- Closes the free end of a robot's hollow steel beam, so that oil mist and fingers stay out of the cable space.
- The tube is 150 x 50 mm outside with a 6 mm wall, 9 mm outside corner radius and 3 mm inside. Its end is sawn square.
- Datum: the tube's axis at the sawn end.
- No load beyond a knock from a hand or a tool.
- Nothing may stand outside the tube's outline, because cables and slides pass close by.
- The closure stays on for life. The tube is painted afterwards.
- Yearly need: 300.

It is a permanent cover for a steel tube, so a small S235 plate is welded on and painted with the beam.

The plate is 144 x 44 mm, which puts its edge in the middle of the tube's 6 mm wall. It overlaps the opening by 3 mm all round and leaves a 3 mm ledge outside. A fillet weld fits on that ledge without passing the tube's outline. A plate of the tube's full size would need its seam ground flush.

The corner radius is 6 mm, midway between the tube's inside and outside radii, so the ledge keeps its width round the corners. Thickness is 3 mm, equal to the ledge, which suits a small even fillet. With no load to carry, it needs no more. Laser cutting gives the outline in one step.

The part in CadQuery (millimetres):

```python
"""Crosswise end plate."""

import cadquery as cq

CROSS_W = 50
CROSS_H = 150
CROSS_WALL = 6
CROSS_R = 9

result = (
    cq.Workplane("XZ")
    .rect(CROSS_W - CROSS_WALL, CROSS_H - CROSS_WALL)
    .extrude(-3)
    .edges("|Y")
    .fillet(CROSS_R - CROSS_WALL / 2)
)
```
